At the top of a delivery robot's rack, between the uprights, sits a housing for the touch screen on which standing staff choose a table. Design its main shell: top, screen face and front. Datum: underside of the housing (z = 0, 1089 mm above the floor), middle of its depth (y = 0, staff at negative y).

- Clear width between the uprights: 422 mm. The uprights are 150 mm deep (y = ±75) and end at z = 111; stay flush with them.
- Flat end plates, welded in, carry the housing on the uprights.
- Screen: glass 92 x 68 mm in a flush frame, of which 100 x 72 mm in all stays visible; four M3 posts on 120 x 78 mm; body 128 x 86 mm. A 5 mm wide foam seal goes round the visible area, behind the sheet.
- A separate lid, 0.91 mm thick, closes back and underside, flush outside, with four M4 screws.
- Users' eyes are about 1.6 m up.
- Splashes, daily wiping, finger pressure.
- 300 a year.

Staff look down on a screen at about 1.16 m, so its face slopes. At 40 degrees from the horizontal, it looks square at an eye 400 mm in front and 1.64 m up. The slope is 123 mm long, which leaves the 86 mm screen body about 18 mm to the bend at each end.

One 1.21 mm aluminium sheet with four bends makes rear lip, top, slope, front strip and lower lip. There is no seam on the side where water and fingers come. Aluminium keeps weight low at the top of a tall robot.

The rear lip (22 mm) and the lower lip (45 mm) are set in by the lid's 0.91 mm, so the lid lies flush. They hold pressed-in M4 nuts, since nobody can hold a loose nut in there.

The window is cut to the visible area with 5 mm corners, so the foam seal sits hidden behind its edge. The width of 421 mm slips between the uprights.

CAD program (FreeCAD, mm):

```python
"""Head."""

import math
import FreeCAD as App
import Part
from FreeCAD import Vector

SKIN_T = 1.21
THIN_T = 0.91
BEND_R = 1.6
CLEAR = {3: 3.4, 4: 4.5, 5: 5.5}
CLINCH = {3: (4.2, 6.3, 1.5), 4: (5.4, 7.9, 2), 5: (6.4, 8.7, 2), 6: (8.7, 11, 4)}  # hole, body, height
HEIGHT = 1200
CHANNEL_W = 150
HEAD_Z, HEAD_FRONT, SLOPE, HEAD_W = 1089, 32, 40, 421
HEAD_REAR_LIP, HEAD_LOWER_LIP, HEAD_LIP_SCREW_X = 22, 45, 150
WINDOW = (100, 72)
WINDOW_R = 5
SCREEN_PITCH = (120, 78)
HEAD_H = HEIGHT - HEAD_Z
SLOPE_RUN = (HEAD_H - HEAD_FRONT) / math.tan(math.radians(SLOPE))
REAR_SCREW_Z, LOWER_SCREW_Y = HEAD_H - HEAD_REAR_LIP + 9, HEAD_LOWER_LIP - CHANNEL_W / 2 - 9
X, Y, Z = Vector(1, 0, 0), Vector(0, 1, 0), Vector(0, 0, 1)
BOTH = (-1, 1)


def grid(x, y):
    return [(i * x / 2, j * y / 2) for i in BOTH for j in BOTH]


def folded(points, t, r):
    """The section of a bent sheet: one face follows the path, and the metal lies to its left. r is the inside radius."""
    lefts = [X.cross(b - a).normalize() for a, b in zip(points, points[1:])]
    sides = []
    for depth in (0, t):
        side = []
        end = points[0] + lefts[0] * depth
        for corner, a, b in zip(points[1:], lefts, lefts[1:]):
            inward = r + t if a.cross(b).x > 0 else -r
            centre = corner + (a + b) * (inward / (1 + a.dot(b)))
            bend = [centre + way * (depth - inward) for way in (a, (a + b).normalize(), b)]
            side.append(Part.LineSegment(end, bend[0]).toShape())
            side.append(Part.Arc(*bend).toShape())
            end = bend[2]
        side.append(Part.LineSegment(end, points[-1] + lefts[-1] * depth).toShape())
        sides.append(side)
    first, last = [Part.LineSegment(points[k], points[k] + lefts[k] * t).toShape() for k in (0, -1)]
    return Part.Face(Part.Wire(sides[0] + [last] + sides[1][::-1] + [first]))


SLOPE_FACE = App.Placement(Vector(0, (SLOPE_RUN - CHANNEL_W) / 2, (HEAD_H + HEAD_FRONT) / 2), App.Rotation(X, SLOPE))


def head_outline():
    """The head's outer corners in y and z, from the rear lip over the top to the lower lip. The lips lie inside the cover."""
    front, rear = -CHANNEL_W / 2, CHANNEL_W / 2 - THIN_T
    corners = [(rear, HEAD_H - HEAD_REAR_LIP), (rear, HEAD_H), (front + SLOPE_RUN, HEAD_H), (front, HEAD_FRONT), (front, THIN_T), (front + HEAD_LOWER_LIP, THIN_T)]
    return [Vector(-HEAD_W / 2, y, z) for y, z in corners]


head = folded(head_outline(), SKIN_T, BEND_R).extrude(X * HEAD_W)

window = Part.makeBox(WINDOW[0], WINDOW[1], 4 * SKIN_T, Vector(-WINDOW[0] / 2, -WINDOW[1] / 2, -2 * SKIN_T))
window = window.makeFillet(WINDOW_R, [e for e in window.Edges if abs(e.CenterOfMass.z) < 1e-6])
openings = [window]
for x, y in grid(*SCREEN_PITCH):
    openings.append(Part.makeCylinder(CLEAR[3] / 2, 4 * SKIN_T, Vector(x, y, -2 * SKIN_T)))
cutters = [s.transformed(SLOPE_FACE.toMatrix()) for s in openings]

for s in BOTH:
    for point, way in (
        (Vector(s * HEAD_LIP_SCREW_X, CHANNEL_W / 2, REAR_SCREW_Z), -Y),
        (Vector(s * HEAD_LIP_SCREW_X, LOWER_SCREW_Y, 0), Z),
    ):
        cutters.append(Part.makeCylinder(CLINCH[4][0] / 2, THIN_T + 2 * SKIN_T, point, way))

result = head.cut(cutters)
Part.show(result)
```
